Two 6002 ball bearings (15 × 32 × 9 mm, inner ring 20.4 mm outside) sit on a 15.01 mm shaft with 16 mm between their facing sides. Something must keep the inner rings that far apart and pass on 90 N of preload and a few tens of newtons of side thrust, without touching seals or outer rings. The joint swings slowly, through 60 degrees at most, and is closed against dirt; seven such joints are built a year. Six are hips. In the seventh, the boom's pan axis, an M8 nut, done up to 25 N·m at most, also clamps both inner rings and what stands between them against the shaft's collar.

In the hips the load is small, so fit matters more than strength. A plain sleeve turned from 6061-T6 bar does the job: its 133 mm² section sees 0.7 MPa under the preload. The pan axis asks far more: at 25 N·m its M8 nut pulls about 25 / (0.2 × 0.008) = 15,600 N, which puts 118 MPa on the sleeve. That is still under half the alloy's yield of about 275 MPa, so one sleeve serves all seven joints.

The length is 16 mm, with both ends faced square, because a tilted end would press the rings askew. The bore is 15.2 mm. That leaves about 0.2 mm on the shaft, so the sleeve slides on by hand between the two pressed rings and does not need a fit of its own.

The outside is 20 mm, just under the inner ring's 20.4 mm. The sleeve thus bears on nearly the whole face of the ring and stays off the seal.

CAD program (CadQuery, mm):

```python
"""Bearing spacer."""

import cadquery as cq

BEARING_BORE = 15
HIP_SPACER_L, SPACER_BORE = 16, BEARING_BORE + 0.2
COLLAR_D = 20

result = cq.Workplane("XY").circle(COLLAR_D / 2).circle(SPACER_BORE / 2).extrude(HIP_SPACER_L)
```
